Please design the piston of a hydropneumatic cylinder that balances a robot's arm. Oil presses on the rod's side only and pulls the rod in; the other side is open to air.

Take the rod's end face as zero.
- Bore: 80 mm, honed steel.
- Rod: 39.9 mm, with a cone 5 mm long at its end, and an M20 thread 40 deep in the end face.
- Room: at one end of travel 38 mm are free beyond the rod's end, for everything; at the other, 18 mm back along the rod.
- Design pressure 280 bar; stroke up to 375 mm, many times an hour in three shifts.
- Bought seals: piston seal 80 × 70 × 6, guide strip 9.7 × 1.5, O-ring 39 × 3.

Quantity: 1,500 a year.

Oil at 280 bar on the ring between bore and rod pushes with 28 × π/4 × (80² − 40²) = 106 kN, and tries to pull the piston off the rod. An M20 screw from behind holds it. The web under the screw's head is 15 mm thick; round the 33 mm counterbore it shears with 106,000 / (π × 33 × 15) = 68 MPa.

Ductile iron bears that, cuts cleanly from continuously cast bar, and scuffs a steel bore less than steel would if the guide strip wore out. Everything is turned.

The body is 79.6 mm across, so only the strip and the seal touch the bore. The strip's groove lies toward the oil, which wets it, and the seal's groove behind it. A collar of 60 reaches 14 back over the rod and centres it. Inside, the O-ring's groove starts 7 from the rod's end, beyond the cone, and stops oil creeping along the rod. The body ends at 27 and the screw's head at 35, within the 38.

The model, in build123d:

```python
"""Piston."""

from build123d import *

LEAD_IN = 0.8
CYLINDER_BORE = 80
ROD_D = 40
CHAMFER = "chamfer"
UP = (Align.CENTER, Align.CENTER, Align.MIN)


def outline(points, on=Plane.XY):
    """A sketch through corners (u, v), or (u, v, radius) where they are round."""
    with BuildSketch(on) as sketch:
        with BuildLine():
            Polyline(*[p[:2] for p in points], close=True)
        make_face()
        for u, v, radius in (p for p in points if len(p) == 3):
            fillet(sketch.vertices().sort_by_distance((u, v, 0))[0], radius)
    return sketch.sketch


def turn(points, on=Plane.XY, mode=Mode.ADD):
    """Revolves a half section (r, z) about the face's normal."""
    revolve(outline(broken(points), Plane(on.origin, on.x_dir, -on.y_dir)), Axis(on.origin, on.z_dir), mode=mode)


def rod(d, start, end, on=Plane.XY, mode=Mode.ADD):
    with Locations(on.offset(start)):
        Cylinder(d / 2, end - start, align=UP, mode=mode)


def groove(d, z, width, depth=6):
    turn([(d / 2, z), (d / 2 + depth, z), (d / 2 + depth, z + width), (d / 2, z + width)], mode=Mode.SUBTRACT)


def broken(points, size=LEAD_IN):
    """A half section whose corners marked CHAMFER are broken."""
    out = []
    for before, point, after in zip(points[-1:] + points[:-1], points, points[1:] + points[:1]):
        if point[2:] == (CHAMFER,):
            out += [tuple(Vector(point[:2]) + (Vector(other[:2]) - Vector(point[:2])).normalized() * size)[:2] for other in (before, after)]
        else:
            out.append(point)
    return out


PISTON_GROOVE, GUIDE_GROOVE, HUB_GROOVE = (70, -22, 7), (77, -12.5, 10), (44.7, 7, 4)

r = CYLINDER_BORE / 2 - 0.2
with BuildPart() as piston:
    turn([(11, 0), (11, -15), (16.5, -15), (16.5, -27), (r, -27, CHAMFER), (r, -1, CHAMFER), (30, -1), (30, 14, CHAMFER), (ROD_D / 2, 14, CHAMFER), (ROD_D / 2, 0)])
    groove(*PISTON_GROOVE)
    groove(*GUIDE_GROOVE)
    rod(HUB_GROOVE[0], HUB_GROOVE[1], HUB_GROOVE[1] + HUB_GROOVE[2], mode=Mode.SUBTRACT)

result = piston.part
```
